Floor of a wafer pre-aligner, under its slide, sensor post and case. Positions x/y run from the case's middle and the front panel's face, in mm.
- Tool deck: M6 at x -110, 90, y -11, 319, each between M4 jacks at ±10; M4 earth at -70/-11. Nothing projects below.
- Two parallel rails 12 wide, 195 long: x -50, 30, middle y 160, eight M3 at 25 pitch.
- Y drive, thrust 560 N: M4 at x -111.5, -78.5, y 66, 94, 287; 3 mm pins at y 80, 294.5.
- Post, y 38.5: M4 from below at x -35, -10, 15; pins at -22.5, 2.5.
- Far plate, y 305: M3 from below at x ±34, ±102.
- M3 from above: sill bars x ±120.5, y 44, 154, 264; driver plate 97/50, 97/100; switch rail 98/151, 98/215; clips -10/26, 70/26, 113/38.
- Room 280x390; 300 a year.

Rails, drive and sensor post must keep their places against each other, so one plate carries them all. It is milled from 6061-T6, 250 x 350 x 10 mm, with the seats and pin holes on its top cut in one holding. It is anodised, with the earth contacts left bare.

The ends reach 21 mm beyond the case. The deck screws stand there in 7 mm holes and can be reached with the case closed.

Each rail lies in a pocket 1 mm deep and 13 mm wide. Pushed against one side, the 12 mm rail has a straight shoulder, with 1 mm spare opposite.

Screws from below are sunk so that the plate stays flat on the deck: 5.5 mm for M3, which leaves 4.5 mm under the head, and 4.5 mm for M4, which leaves 5.5 mm.

Pins press into 2.98 mm holes. The two at y 80 could take the whole thrust: 560 N / (2 × 7.1 mm²) = 40 MPa.

CAD program (CadQuery, mm):

```python
"""Base plate."""

import cadquery as cq

WIDTH = 250
DEPTH = 350
BASE_T, BASE_R, FLANGE = 10, 10, 21
CASE_D = DEPTH - 2 * FLANGE
COVER_T = 1.5
FAR_T = 6
INNER_X = WIDTH / 2 - COVER_T
SILL_W = 6
SILL_X = INNER_X - SILL_W / 2
AXIS_X = -10  # centre line of tower, chuck and mounting holes
MOUNT_PITCH, MOUNT_D, MOUNT_EDGE, JACK_PITCH, EARTH_X = 200, 7, 10, 20, -70
WALL_SCREW_SINK = 5.5
POST_SCREW_SINK = 4.5
BASE_CHAMFER = 0.5
THREAD = {3: (0.5, 3.4, 6.2, 6.72), 4: (0.7, 4.5, 8, 8.96)}
DOWEL_TIGHT = 2.98
BEAM_Y = 66
CHUCK_Y = BEAM_Y + 100  # mid travel, where a 200 mm wafer is scanned
Y_TRAVEL = 60  # each way, to the buffers
TAIL_END = 31
POST_T = 15
GUIDE = {12: dict(length=195, holes=8, pitch=25)}
RAIL_SEAT, RAIL_ROOM = 1, 1  # each rail lies against one shoulder of its seat
Y_GAUGE = 80
Y_GUIDE_Y = -6
SLIDE_L = 50
Y_SCREW_X = -95
BUFFER_L = 6
Y_SPAN = SLIDE_L + 2 * (Y_TRAVEL + BUFFER_L)
FLOOR_PITCH = 33
SUPPORT_T = 10
Y_SENSORS_AT, Y_SENSOR_STEP = (98, CHUCK_Y + 17), 64
PLATE_X = 85
PLATE_SCREW_X = PLATE_X + 12
CLIP_REACH = 7
FLOOR_LINE = (106, 19)  # the corner of the Y motor's cable on the base


def row(count, pitch, middle=0):
    return [middle + (k - (count - 1) / 2) * pitch for k in range(count)]


def pair(pitch, middle=0):
    return row(2, pitch, middle)


def grid(us, vs):
    return [(u, v) for u in us for v in vs]


def shifted(points, by):
    return [(u + by[0], v + by[1]) for u, v in points]


def rail_holes(size):
    return row(GUIDE[size]["holes"], GUIDE[size]["pitch"])


def seen_from(place, points):
    """Points of a placed unit, in the plan of what carries it."""
    return [(place * cq.Location(cq.Vector(u, v, 0))).toTuple()[0][:2] for u, v in points]


WALL_SCREW_XS = row(4, 68)
SILL_SCREW_YS = row(3, 110, CASE_D / 2)
FLOOR_CLIPS = [(x, FLOOR_LINE[1] + CLIP_REACH) for x in (-10, 70)] + [(FLOOR_LINE[0] + CLIP_REACH, 38)]
POST_Y = TAIL_END + POST_T / 2
POST_HOLES, POST_DOWELS = grid(row(3, 25), [POST_Y]), grid(pair(25), [POST_Y])
BRACKET_HOLES, BRACKET_DOWELS = grid((6, 34), pair(FLOOR_PITCH)), grid([20], pair(FLOOR_PITCH))
SUPPORT_HOLES, SUPPORT_DOWELS = grid([-SUPPORT_T / 2], pair(FLOOR_PITCH)), grid([-12.5], pair(FLOOR_PITCH))
Y_DRIVE = cq.Location(cq.Vector(Y_SCREW_X, CHUCK_Y + (SLIDE_L - Y_SPAN) / 2, BASE_T), cq.Vector(0, 0, 1), -90)
Y_SENSOR_RAIL_HOLES = grid(pair(Y_SENSOR_STEP), [0])
Y_SENSOR_RAIL = cq.Location(cq.Vector(*Y_SENSORS_AT, BASE_T), cq.Vector(0, 0, 1), 90)
PLATE_FOOT_HOLES = grid([PLATE_SCREW_X], (50, 100))


def drive_holes(span):
    return BRACKET_HOLES + shifted(SUPPORT_HOLES, (-span, 0))


def drive_dowels(span):
    return BRACKET_DOWELS + shifted(SUPPORT_DOWELS, (-span, 0))


def rods(points, d, length):
    return cq.Workplane("XY").pushPoints(points).circle(d / 2).extrude(length)


def counterbores(points, size, deep, sink):
    return rods(points, THREAD[size][1], deep).union(rods(points, THREAD[size][2], sink))


mount_ys = pair(DEPTH - 2 * MOUNT_EDGE, CASE_D / 2)
mounts = grid(pair(MOUNT_PITCH, AXIS_X), mount_ys)
jacks = [(jack, y) for x, y in mounts for jack in pair(JACK_PITCH, x)]

base = (
    cq.Workplane("XY", origin=(0, CASE_D / 2, 0))
    .box(WIDTH, DEPTH, BASE_T, centered=(True, True, False))
    .edges("|Z")
    .fillet(BASE_R)
    .faces("<Z or >Z")
    .edges()
    .chamfer(BASE_CHAMFER)
    .copyWorkplane(cq.Workplane("XY", origin=(0, 0, BASE_T)))
    .pushPoints(mounts)
    .cskHole(MOUNT_D, MOUNT_D + 2 * 0.6, 90)
    .pushPoints(jacks + [(EARTH_X, mount_ys[0])])
    .cskHole(4, 4 + 2 * 0.3, 90)
)

# Rail seats and fixings inside the case
rail_xs = pair(Y_GAUGE, AXIS_X)
rail_y = CHUCK_Y + Y_GUIDE_Y
rail_seats = (
    cq.Workplane("XY", origin=(0, 0, BASE_T - RAIL_SEAT))
    .pushPoints([(x + RAIL_ROOM / 2, rail_y) for x in rail_xs])
    .rect(12 + RAIL_ROOM, GUIDE[12]["length"] + 8)
    .extrude(RAIL_SEAT)
    .edges("|Z")
    .fillet(3.5)
)
base = base.cut(rail_seats)
base = base.cut(rods(grid(rail_xs, [rail_y + y for y in rail_holes(12)]), 3, BASE_T))
base = base.cut(counterbores(grid(WALL_SCREW_XS, [CASE_D - FAR_T / 2]), 3, BASE_T, WALL_SCREW_SINK))
base = base.cut(counterbores(shifted(POST_HOLES, (AXIS_X, 0)), 4, BASE_T, POST_SCREW_SINK))
dowels = shifted(POST_DOWELS, (AXIS_X, 0)) + seen_from(Y_DRIVE, drive_dowels(Y_SPAN))
base = base.cut(rods(dowels, DOWEL_TIGHT, BASE_T))
base = base.cut(rods(seen_from(Y_DRIVE, drive_holes(Y_SPAN)), 4, BASE_T))
small = grid(pair(2 * SILL_X), SILL_SCREW_YS) + PLATE_FOOT_HOLES + seen_from(Y_SENSOR_RAIL, Y_SENSOR_RAIL_HOLES)
base = base.cut(rods(small + FLOOR_CLIPS, 3, BASE_T))

result = base
```
